Fifty times a year a laboratory needs a new free-flying rotor, powered only by 40 kHz sound from below, that lifts off at 400 Pa rms or less, hovers upright without control and bears 13,000 rpm. Taking the spin axis and the sole plane as datum, it stands at height 0 on a flat steel mesh with 0.09 mm square holes at 0.125 mm pitch, is lifted from above on the axis by a vacuum pen with a 0.4 mm tip, and at times spins on a 0.03 mm wire along the axis, threaded from below, leaning no more than 5 degrees. It may sweep 7 mm, stand 1.5 mm high and weigh 250 µg, works in dry, still room air, and each blade must survive 1 mN at its tip.

With 250 µg to spend, walls have to be a few hundredths of a millimetre or less, so the whole body is one two-photon print in clear resin.

Three hollow balls, 1.17 mm from the axis, each blow a jet through a 0.175 mm bore that tunes them close to 40 kHz. The jets all point the same way round, so they spin the body, and the spin keeps it upright. Three blades reach out to 3.04 mm, pitched at 22 degrees because air this slow gives little lift at small angles.

The blade skin is only 0.008 mm; a spar, a trailing flap and a solid haunch on the ball carry the push at the tip. Two decks hold each thin ball at both poles.

The 0.4 mm tubular foot spans several mesh holes. Two 0.08 mm bores, 0.77 mm apart over their ends, limit lean on the wire to 3.7 degrees, and a funnel and a cone lead it in. The hub's flat top, 0.52 mm across, seats the pen.

The part in CadQuery (millimetres):

```python
"""Flier. One print, with no screws or glue. Fingers would crush it: it is lifted by the flat top of its hub with a vacuum pen."""

import math
import cadquery as cq

SECTORS = 3
HEIGHT = 0.96
FOOT_D = 0.4
FOOT_H = 0.15
FOOT_WALL = 0.02  # the foot is a tube, open below
GUIDE_BORE = 0.08
GUIDE_LAND = 0.01
FUNNEL_WALL = 0.01  # a funnel of 45 degrees leads from the foot's whole hollow into the lower bore
UPPER_CONE_D = 0.3  # leads the wire into the upper bore
HUB_D = 0.52
ARM_W = 0.14
ARM_BLEND = 0.1
LOWER_T = 0.05
UPPER_T = 0.05
POST_R = 0.23  # from the spin axis
POST_D = 0.04
TIE_R = 0.75  # from the spin axis
TIE_W = 0.12
TIE_T = 0.02
PAD_D = 0.14
PAD_H = 0.02
PAD_ROUND = 0.015
BALL_R = 1.17  # from the spin axis
BALL_Z = 0.55
BALL_D = 0.75
BALL_H = 0.78
SHELL = 0.01
NECK_BORE = 0.175  # sets the tuning: 0.005 moves it by 0.7 kHz
NECK_LAND = 0.03  # the bore's length; behind it the collar is as thin as the shell
NECK_D = 0.26
NECK_MOUTH = 0.45  # from the ball's centre
NECK_LIP = 0.03
NECK_BLEND = 0.05
ROOT_R = 1.08  # from the spin axis
TIP_R = 3.04  # from the spin axis
CHORD = 0.44
PITCH = 22
CAMBER = 0.025
SKIN = 0.008
NOSE_Y = -0.21
NOSE_Z = 0.95
SPAR_H = 0.04
SPAR_W = 0.04
SPAR_ROUND = 0.015
TIP_ROUND = 0.28
FLAP_H = 0.06
FLAP_T = 0.01
RIB_W = 0.02
RIB_H = 0.01
RIBS = [(1.67, 2.0), (2.24, 2.15)]  # from the spin axis, at the nose and at the tail
HAUNCH_R = 1.44  # from the spin axis
HAUNCH_NOSE_R = 1.6  # where its edge meets the spar
HAUNCH_TAIL_R = 2.1  # where the flap starts to widen
FLAP_ROOT_T = 0.035
HAUNCH_BLEND = 0.25
DOUBLER_T = 0.02  # a flat in the cavity thickens the shell where the flap bears on it
TAIL_Y = NOSE_Y + CHORD * math.cos(math.radians(PITCH))
TAIL_Z = NOSE_Z - CHORD * math.sin(math.radians(PITCH))
FOOT_BORE = FOOT_D - 2 * FOOT_WALL
LOWER_TOP = FOOT_H + LOWER_T
UPPER_Z = HEIGHT - UPPER_T


def in_sectors(part, place=(0, 0, 0)):
    """A part set at its place in every sector."""
    return cq.Workplane("XY").newObject([
        part.val().moved(cq.Location((0, 0, 0), (0, 0, 1), i * 360 / SECTORS) * cq.Location(place))
        for i in range(SECTORS)
    ])


def blade_section(above, nose_depth, tail_depth):
    """Across the blade: from its cambered back, raised by above, down to a belly that hangs so deep at nose and tail."""
    return (
        cq.Workplane("YZ")
        .moveTo(NOSE_Y, NOSE_Z + above)
        .sagittaArc((TAIL_Y, TAIL_Z + above), CAMBER)
        .lineTo(TAIL_Y, TAIL_Z - tail_depth)
        .sagittaArc((NOSE_Y, NOSE_Z - nose_depth), -CAMBER)
        .close()
    )


def blade_plan(nose_inset, inset):
    """The blade from above, from its root on the ball to a tip of two arcs, drawn in from its nose and from its other edges."""
    root, tip, nose, tail = ROOT_R + inset, TIP_R - inset, NOSE_Y + nose_inset, TAIL_Y - inset
    point = (tip, TAIL_Y - TIP_ROUND)
    nose_r, tail_r = point[1] - nose, tail - point[1]
    return (
        cq.Workplane("XY")
        .moveTo(tip - tail_r, tail)
        .lineTo(root, tail)
        .lineTo(root, nose)
        .lineTo(tip - nose_r, nose)
        .tangentArcPoint(point, relative=False)
        .tangentArcPoint((tip - tail_r, tail), relative=False)
        .close()
    )


def hollow_plan():
    """What is open under the skin: all within spar and flap but the haunch."""
    nose, tail = NOSE_Y + SPAR_W, TAIL_Y - FLAP_T
    haunch = (
        cq.Workplane("XY")
        .polyline([(ROOT_R, nose), (HAUNCH_NOSE_R, nose), (HAUNCH_R, 0), (HAUNCH_R, TAIL_Y - FLAP_ROOT_T), (HAUNCH_TAIL_R, tail), (ROOT_R, tail)])
        .close()
        .extrude(HEIGHT)
    )
    return (
        blade_plan(SPAR_W, FLAP_T)
        .extrude(HEIGHT)
        .cut(haunch)
        .edges(cq.selectors.NearestToPointSelector((HAUNCH_NOSE_R, nose, HEIGHT / 2)))
        .fillet(HAUNCH_BLEND)
    )


def rib_plan(nose_r, tail_r):
    """A slot from above, centred on the flap, that ends round at the spar."""
    run, rise = tail_r - nose_r, (TAIL_Y - FLAP_T) - (NOSE_Y + SPAR_W)
    return (
        cq.Workplane("XY")
        .moveTo(tail_r, TAIL_Y - FLAP_T)
        .slot2D(2 * math.hypot(run, rise) + RIB_W, RIB_W, math.degrees(math.atan2(rise, run)))
    )


def blade():
    """A cambered skin behind a rounded spar. The Gurney flap hangs from its tail and runs on round the tip; two ribs slant across its back and down the flap."""
    hollow = blade_section(-SKIN, 2 * FLAP_H, 2 * FLAP_H).extrude(TIP_R).intersect(hollow_plan())
    flap_ribs = (
        cq.Workplane("YZ")
        .moveTo(TAIL_Y + RIB_H / 2, TAIL_Z - FLAP_H + (FLAP_H + RIB_H) / 2)
        .rect(RIB_H, FLAP_H + RIB_H)
        .extrude(TIP_R)
    )
    rib_stock = blade_section(RIB_H, SKIN / 2, SKIN / 2).extrude(TIP_R).union(flap_ribs)
    wing = (
        blade_section(0, SPAR_H, FLAP_H)
        .extrude(TIP_R + BALL_R)
        .faces("<Y")
        .edges("|X")
        .fillet(SPAR_ROUND)
        .intersect(blade_plan(-SKIN, 0).extrude(HEIGHT))
        .cut(hollow)
    )
    for nose_r, tail_r in RIBS:
        wing = wing.union(rib_stock.intersect(rib_plan(nose_r, tail_r).extrude(HEIGHT)))
    return wing


def flask(wall, reach, lip=0.0):
    """A ball with a collar blended into its equator, a little taller than wide; smaller by wall all round, and the collar ends at reach."""
    ball_r, collar_r = BALL_D / 2 - wall, NECK_D / 2 - wall
    root = (collar_r, math.sqrt(ball_r ** 2 - collar_r ** 2))
    profile = (
        cq.Sketch()
        .arc((0, -ball_r), (ball_r, 0), root)
        .segment(root, (collar_r, reach))
        .segment((collar_r, reach), (0, reach))
        .segment((0, reach), (0, -ball_r))
        .assemble()
        .vertices(cq.selectors.NearestToPointSelector((*root, 0)))
        .fillet(NECK_BLEND + wall)
        .reset()
    )
    if lip:
        profile = profile.vertices(cq.selectors.NearestToPointSelector((collar_r, reach, 0))).fillet(lip).reset()
    body = cq.Workplane("XY").placeSketch(profile).revolve(360, (0, 0, 0), (0, 1, 0))
    stretch = cq.Matrix([[1, 0, 0, 0], [0, 1, 0, 0], [0, 0, BALL_H / BALL_D, 0]])
    return cq.Workplane(obj=body.val().transformGeometry(stretch))


def cavity():
    """The air in a resonator, in its collar and in the straight bore, whose outer edge stays sharp to shed the jet."""
    to_flap = cq.Vector(HAUNCH_R - BALL_R, TAIL_Y, TAIL_Z - FLAP_H - BALL_Z)
    doubler = (
        cq.Workplane(cq.Plane(to_flap, cq.Vector(0, 0, 1).cross(to_flap), to_flap))
        .workplane(offset=-SHELL - DOUBLER_T)
        .rect(BALL_D, BALL_D)
        .extrude(BALL_D)
    )
    bore = cq.Workplane("ZX").circle(NECK_BORE / 2).extrude(NECK_MOUTH + SHELL)
    return flask(SHELL, NECK_MOUTH - NECK_LAND).cut(doubler).union(bore)


def deck(z, thickness, bore):
    """A hub with three arms that end round at the balls' poles."""
    plan = cq.Workplane("XY", origin=(0, 0, z))
    arm = plan.moveTo(BALL_R / 2, 0).slot2D(BALL_R + ARM_W, ARM_W).extrude(thickness)
    return (
        cq.Workplane("XY", origin=(0, 0, z))
        .circle(HUB_D / 2)
        .extrude(thickness)
        .union(in_sectors(arm))
        .edges("|Z")
        .filter(lambda e: math.hypot(e.Center().x, e.Center().y) < HUB_D)
        .fillet(ARM_BLEND)
        .cut(cq.Workplane("XY", origin=(0, 0, z)).circle(bore / 2).extrude(thickness))
    )


def foot():
    """A tube, roofed by a thin funnel that rises from its wall to the lower guide bore."""
    outer, inner, bore = FOOT_D / 2, FOOT_BORE / 2, GUIDE_BORE / 2
    throat = LOWER_TOP - GUIDE_LAND
    skirt = throat - (inner - bore)
    rise = FUNNEL_WALL * math.sqrt(2)
    return (
        cq.Workplane("XZ")
        .polyline([(inner, 0), (outer, 0), (outer, FOOT_H), (inner, FOOT_H), (inner, skirt + rise),
                   (bore + rise, throat), (bore + rise, LOWER_TOP), (bore, LOWER_TOP), (bore, throat), (inner, skirt)])
        .close()
        .revolve(360, (0, 0, 0), (0, 1, 0))
    )


stem, lower, upper = foot(), deck(FOOT_H, LOWER_T, FOOT_BORE), deck(UPPER_Z, UPPER_T, GUIDE_BORE)
shell, wing, air = flask(0, NECK_MOUTH, NECK_LIP), blade(), cavity()

# Foot and lower deck, with a rounded pad under each ball
pads = (
    cq.Workplane("XY", origin=(0, 0, FOOT_H - PAD_H))
    .polarArray(BALL_R, 0, 360, SECTORS)
    .circle(PAD_D / 2)
    .extrude(PAD_H)
    .faces("<Z")
    .edges()
    .fillet(PAD_ROUND)
)
flier = stem.union(lower).union(pads)

# Round posts at the hub, flat ties beside the balls, and the upper deck on them, coned from below
posts = (
    cq.Workplane("XY", origin=(0, 0, LOWER_TOP))
    .polarArray(POST_R, 0, 360, SECTORS)
    .circle(POST_D / 2)
    .extrude(UPPER_Z - LOWER_TOP)
)
ties = (
    cq.Workplane("XY", origin=(0, 0, LOWER_TOP))
    .polarArray(TIE_R, 0, 360, SECTORS)
    .rect(TIE_T, TIE_W)
    .extrude(UPPER_Z - LOWER_TOP)
)
cone = cq.Solid.makeCone(UPPER_CONE_D / 2, GUIDE_BORE / 2, UPPER_T - GUIDE_LAND, cq.Vector(0, 0, UPPER_Z))
flier = flier.union(posts).union(ties).union(upper).cut(cq.Workplane(obj=cone))

# Resonators and blades; each cavity is open through its neck alone
ball = (BALL_R, 0, BALL_Z)
flier = flier.union(in_sectors(wing)).union(in_sectors(shell, ball)).cut(in_sectors(air, ball))

result = flier
```
